A cable leaves the flat top of a motor housing at right angles, through a rubber bush. A cover is needed that presses the bush down and protects the outlet. Positions are from the cable's axis.

- Cable: 6.6 mm across.
- Bush: 9.8 mm across, standing 10.4 mm above the housing when free. It seals when shortened by about 12% and kept from spreading.
- Housing: two M3 threads, 10.3 mm to each side. The rear edge is 6.6 mm behind the axis, and the cover may not pass it.
- A 3 mm dowel stands 2.5 mm out of the housing, 14.4 mm in front of the axis. It should be covered.
- Screws: M3 x 6, heads 5.6 mm across and 2.4 high; the thread needs at least 4 mm.
- Height limit 15 mm above the housing.
- Indoors, warm housing, occasional tugs on the cable.
- 20,000 a year.

The bush sets the height. Shortened from 10.4 to 9.2 mm, it is squeezed by 11.5%. Its socket is therefore 9.2 mm deep under a 1.5 mm roof, which makes the block 10.7 mm high. The socket is 10 mm across at its mouth, so the rubber can spread at most 0.1 mm before it has to press on the cable. The roof's 7.6 mm hole passes the cable and holds the bush back.

M3 x 6 screws must clamp something thin to keep their thread. Two slots, open at the sides, let the heads down to a 1.5 mm floor, which leaves 4.5 mm of screw below.

In front, the block slopes down to a 5 mm nose, hollow underneath, which hides the dowel. Injection-moulded PA6-GF30 is stiff enough for the squeeze. Four small cored holes round the socket keep the plastic there from being thick. The hollows open downwards, so the mould parts at the underside.

The model, in FreeCAD:

```python
"""Cable block. Its origin is where the cable leaves the housing; y points to the rear."""

import FreeCAD as App
import Part
from FreeCAD import Vector
import math

LEAD_IN = 0.5
M3_CLEAR = 3.4
PLASTIC_DRAFT = 1
BLOCK_W, BLOCK_L, BLOCK_H, BLOCK_NOSE_H, BLOCK_TOP_L = 30.2, 26.5, 10.7, 5, 12.8
BLOCK_WALL = 1.5
BLOCK_SCREW_PITCH, BLOCK_SLOT_W, BLOCK_HOLE = 20.6, 6.6, 7.6
GLAND_D, BLOCK_CORE_D, BLOCK_CORE_PITCH = 10, 2, (12.8, 8.2)  # the bush's socket, and four cored holes round it
CABLE_SETBACK = 6.6  # from the block's rear face


def tan(degrees):
    return math.tan(math.radians(degrees))


def outline(centres, radius, z):
    """The wire at height z that runs counterclockwise round the centres, at radius from them."""
    arcs = []
    for i, centre in enumerate(centres):
        into = (centre - centres[i - 1]).normalize()
        out = (centres[(i + 1) % len(centres)] - centre).normalize()
        middle = (into - out).normalize()
        base = centre + Vector(0, 0, z)
        arcs.append([base + Vector(d.x, d.y, 0) * radius for d in (Vector(into.y, -into.x, 0), middle, Vector(out.y, -out.x, 0))])
    edges = []
    for i, arc in enumerate(arcs):
        edges.append(Part.Arc(*arc).toShape())
        edges.append(Part.LineSegment(arc[2], arcs[(i + 1) % len(arcs)][0]).toShape())
    return Part.Wire(edges)


def drafted(centres, radius, start, end, angle):
    """The outline at z = start, extruded to z = end with its sides leaning in by angle."""
    end_radius = radius - abs(end - start) * tan(angle)
    return Part.makeLoft([outline(centres, radius, start), outline(centres, end_radius, end)], True, True)


def corner_centres(width, length, radius, rear):
    """The centres of a rounded rectangle's corners; its rear side is at y = rear."""
    x, front, back = width / 2 - radius, rear - length + radius, rear - radius
    return [Vector(-x, front, 0), Vector(x, front, 0), Vector(x, back, 0), Vector(-x, back, 0)]


def block_hollow():
    """The rooms under the cable block: the bush's socket, and what is cored out round it and under the nose."""
    depth = BLOCK_H - BLOCK_WALL
    inset = depth * tan(PLASTIC_DRAFT)
    rooms = [Part.makeCone(GLAND_D / 2, GLAND_D / 2 - inset, depth)]
    for x in (-BLOCK_CORE_PITCH[0] / 2, BLOCK_CORE_PITCH[0] / 2):
        for y in (-BLOCK_CORE_PITCH[1] / 2, BLOCK_CORE_PITCH[1] / 2):
            rooms.append(Part.makeCone(BLOCK_CORE_D / 2, BLOCK_CORE_D / 2 - inset, depth, Vector(x, y, 0)))
    centres = corner_centres(
        BLOCK_W - 2 * BLOCK_WALL,
        BLOCK_L - CABLE_SETBACK - GLAND_D / 2 - 2 * BLOCK_WALL,
        BLOCK_WALL / 2,
        -GLAND_D / 2 - BLOCK_WALL,
    )
    nose = drafted(centres, BLOCK_WALL / 2, 0, depth, PLASTIC_DRAFT)
    rooms.append(nose.cut(above_slope(-BLOCK_WALL)))
    return rooms


def above_slope(offset=0):
    """The space above the nose's slope, which is moved by offset along its normal."""
    space = Part.makeBox(2 * BLOCK_W, 2 * BLOCK_L, 2 * BLOCK_H, Vector(-BLOCK_W, -BLOCK_L / 2, offset))
    angle = math.degrees(math.atan2(BLOCK_H - BLOCK_NOSE_H, BLOCK_L - BLOCK_TOP_L))
    space.Placement = App.Placement(Vector(0, CABLE_SETBACK - BLOCK_L, BLOCK_NOSE_H), App.Rotation(Vector(1, 0, 0), angle))
    return space


hollow, lean = block_hollow(), tan(PLASTIC_DRAFT)
plan = corner_centres(BLOCK_W, BLOCK_L, LEAD_IN, CABLE_SETBACK)
block = drafted(plan, LEAD_IN, 0, BLOCK_H, PLASTIC_DRAFT)
block = block.cut(above_slope())
for room in hollow:
    block = block.cut(room)
for side in (-1, 1):
    slot = [Vector(side * BLOCK_SCREW_PITCH / 2, 0, 0), Vector(side * BLOCK_SCREW_PITCH * 3 / 2, 0, 0)]
    block = block.cut(drafted(slot, BLOCK_SLOT_W / 2, BLOCK_H, BLOCK_WALL, PLASTIC_DRAFT))
block = block.cut(Part.makeCone(BLOCK_HOLE / 2 + BLOCK_WALL * lean, BLOCK_HOLE / 2, BLOCK_WALL, Vector(0, 0, BLOCK_H - BLOCK_WALL)))
for x in (-BLOCK_SCREW_PITCH / 2, BLOCK_SCREW_PITCH / 2):
    block = block.cut(Part.makeCone(M3_CLEAR / 2 + BLOCK_WALL * lean, M3_CLEAR / 2, BLOCK_WALL, Vector(x, 0, 0)))

result = block.removeSplitter()
Part.show(result)
```
